Background: the rotor core of a ten-pole servo motor is a 54 mm stack of sheets on a shaft, with arc magnets bonded round it in two rows.

Requirements:
- Shaft seat 22.05 mm across, with a keyway 4 mm wide whose floor is 9.7 mm from the axis.
- Magnets: inner radius 16.54 mm, each spanning 33° of its 36° share, 1.4 mm thick at the edges. They must be located round the core while the glue sets.
- The second row stands 3° round from the first, to reduce cogging. One sheet design must serve both rows.
- Peak torque 7.16 N m; 5000 rpm. A band outside the magnets carries their centrifugal force.
- The core carries the magnets' flux between poles.
- 3.24 million sheets a year.

One die can make both rows if the sheet is handed. Its driving tab stands 1.5° off a pole's centre; half the sheets go on turned over, and the two rows end up 3° apart.

The sheet is 0.5 mm varnished M400-50A from a progressive die. It is 33 mm across, so the magnets have 0.04 mm for glue. The bore of 22.11 mm slides over the shaft with 0.06 mm of play. The ring between is 5.4 mm deep, against half a pole's arc of π × 33 / 20 = 5.2 mm, so the iron isn't worked harder than the magnets' own faces.

Ten ribs, 0.8 mm wide and 0.6 mm high, stand in the gaps of about 0.9 mm between magnets and space them. They stay below the 1.4 mm magnet edges.

The tab is 3.94 mm wide and clears the keyway's floor by 0.2 mm. Peak torque puts about 680 N on 108 tabs, roughly 20 MPa on their flanks.

The model, in CadQuery:

```python
"""Rotor lamination."""

import cadquery as cq

SHEET = 0.5
POLES, STAGGER = 10, 3
CORE_D, CORE_SEAT, CORE_PLAY = 33, 22, 0.06
FENCE_W, FENCE_H = 0.8, 0.6  # ribs between the magnets
RING_GRIP = 0.05
CORE_KEYWAY_W, CORE_KEYWAY_DEPTH = 4, 1.3

TAB_ANGLE = 90  # the tab stands half the stagger off a pole, so that a row of laminations turned over is staggered
POLE_ANGLES = [TAB_ANGLE + STAGGER / 2 + k * 360 / POLES for k in range(POLES)]
TAB_W, TAB_TIP = CORE_KEYWAY_W - 0.06, CORE_SEAT / 2 - CORE_KEYWAY_DEPTH + 0.2

ring = (
    cq.Workplane("XY")
    .circle(CORE_D / 2)
    .circle((CORE_SEAT + RING_GRIP + CORE_PLAY) / 2)
    .extrude(SHEET)
)
fences = (
    cq.Workplane("XY")
    .polarArray(CORE_D / 2, POLE_ANGLES[0] + 180 / POLES, 360, POLES)
    .rect(2 * FENCE_H, FENCE_W)
    .extrude(SHEET)
    .edges("|Z")
    .fillet(0.25)
)
tab = (
    cq.Workplane("XY")
    .box(TAB_W, TAB_W, SHEET, centered=(True, False, False))
    .edges("|Z")
    .fillet(0.3)
    .translate((0, TAB_TIP, 0))
)

result = ring.union(fences).union(tab)
```
